Dial shaft of an oven thermostat: it turns 300 degrees and screws itself forward to set the temperature. Heights are at OFF, from the bracket's front face, positive toward the cook.

- Knob: 6.35 D-bore, 3.97 over the flat, which must be at least 12 long. Shaft end at 24.
- Fixed nut: 5/16-18 UNC, from -4.5 to +5. The spindle goes in from behind.
- Stop washer: 1.5 thick, front face at -6.7, square hole of 4.95 with sides parallel to the knob's flat. It is fixed for good and passes on the dial's torque.
- Calibration screw: M3 x 8, on the axis, its tip at -9.5. It is adjusted from the front with a 1.5 mm hexagon key, with the knob off.
- Abuse: 1.5 N m and a 100 N push.
- Kitchen damp.
- 100,000 pieces a year.

At this volume the blank is cold headed from 23MnB4 steel with its square, and the 5/16-18 thread is rolled. That puts the thread on the largest diameter, 7.94 mm, with the 6.35 mm shaft in front of it. Zinc plating follows.

The key has to reach the calibration screw, so the shaft is hollow, with a 2.5 mm bore. The flat, 13.5 mm long, lies 0.8 mm from the axis and so cuts into the bore. This open section is the weakest in twist: with 16.5 mm² and a wall of about 1.9 mm, 1.5 N m gives roughly 140 MPa in shear, which this steel takes.

The 4.8 mm square goes through the washer, and its end is upset to 5.6 mm to hold it. Inside the square the bore is a plain 3.3 mm, so a pilot can support it during staking and no thread is crushed. The M3 thread starts in front of it.

The part in CadQuery (millimetres):

```python
"""Spindle. Hollow, for the calibration screw's key; the bore lies open along the flat."""

import cadquery as cq

collar_h = 5
shaft_d = 6.35
shaft_flat = 3.97
shaft_l = 19.05
flat_l = 13.5
thread_d = 7.94
washer_z, washer_t = -6.7, 1.5
square, head_w, head_t, stub_l = 4.8, 5.6, 0.5, 0.8  # the stub is upset into the head
set_d = 3
set_core = 2.5
set_depth = 9
relief_d = 3.3  # no thread inside the square: the staking punch's pilot stands there
shaft_top = collar_h + shaft_l
seat_z = washer_z - washer_t
spindle_line = [(thread_d, washer_z), (thread_d, collar_h - 0.4), (shaft_d, collar_h), (shaft_d, shaft_top - 0.4), (shaft_d - 0.8, shaft_top)]


def turned(*profile):
    """A solid of revolution through (diameter, z) points."""
    return (
        cq.Workplane("XZ")
        .polyline([(d / 2, z) for d, z in profile])
        .close()
        .revolve(360, (0, 0), (0, 1))
    )


staked = True

end = seat_z - (head_t if staked else stub_l)
spindle = turned((0, washer_z), *spindle_line, (0, shaft_top))

# flat for the knob
flat = (
    cq.Workplane("XZ")
    .moveTo(shaft_flat, shaft_top - flat_l / 2)
    .rect(shaft_d, flat_l)
    .extrude(shaft_d, both=True)
)
spindle = spindle.cut(flat)

# square for the stop washer
bottom = cq.Workplane("XY", origin=(0, 0, end))
spindle = spindle.union(bottom.rect(square, square).extrude(washer_z - end))
if staked:
    spindle = spindle.union(bottom.rect(head_w, head_w).extrude(head_t))
spindle = spindle.cut(bottom.circle(relief_d / 2).extrude(washer_z - end))

spindle = spindle.cut(bottom.circle(set_core / 2).extrude(shaft_top - end))
spindle = spindle.cut(
    cq.Workplane("XY", origin=(0, 0, seat_z - stub_l)).circle(set_d / 2).extrude(set_depth)
)

result = spindle
```
